One piece is to do two jobs in a floor scrubber, so that only one has to be stocked.

Job one, two per machine: guide the brush deck up and down.
- It stands on a 6 mm deck plate, held by an M8 screw from below.
- It slides in a plastic bush with a 20 mm bore, whose lower end is 98 mm and upper end 160 mm above the plate when the brushes are on the floor.
- The deck may sink 10 mm further; then a washer screwed on top must land on the bush.
- Side load is 100 N at the floor, 62 mm below its foot.

Job two, also two per machine: tie a tank to the shelf 170 mm below it, with M8 at both ends.

Dirty water and detergent reach it. 800 a year.

Both jobs lead to the same length: 160 mm to the top of the bush plus 10 mm of drop is 170 mm, which is also the tank's height over its shelf. Making both ends alike, with M8 threads 20 mm deep, lets the piece go in either way up.

It is turned from 303 bar, which machines freely and stands the wash water, then ground, because a turned surface would wear the plastic bush. The diameter is 19.85 mm, leaving 0.15 mm of play in the bore. Strength is ample: 100 N acting 160 mm below the bush's lower end gives 16 N m, or 21 MPa. Chamfers of about 0.8 mm lead the post into the bush without shaving it.

The part in OpenSCAD (millimetres):

```openscad
// Post.

$fn = 96;

SHELF_TOP = 520;
STEP_Z = 690;

POST_D = 20;
POST_PLAY = 0.15;
POST_LENGTH = STEP_Z - SHELF_TOP;
THREAD_DEPTH = 20;  // M8 in both ends
POST_CHAMFER = 0.8;

// Drills a blind hole, `depth` deep, into the bar's end at each point.
module bore(points, d, depth = 12) {
    for (p = points)
        translate(p)
            cylinder(d = d, h = 2 * depth, center = true);
}

// A bar along z, chamfered at both ends.
module bar(d, length, chamfer) {
    hull() {
        cylinder(d = d - 2 * chamfer, h = length);
        translate([0, 0, chamfer])
            cylinder(d = d, h = length - 2 * chamfer);
    }
}

module post() {
    ends = [[0, 0, 0], [0, 0, POST_LENGTH]];
    difference() {
        bar(POST_D - POST_PLAY, POST_LENGTH, POST_CHAMFER);
        bore(ends, 8, THREAD_DEPTH);
        bore(ends, 6.8, THREAD_DEPTH + 2);
    }
}

post();
```
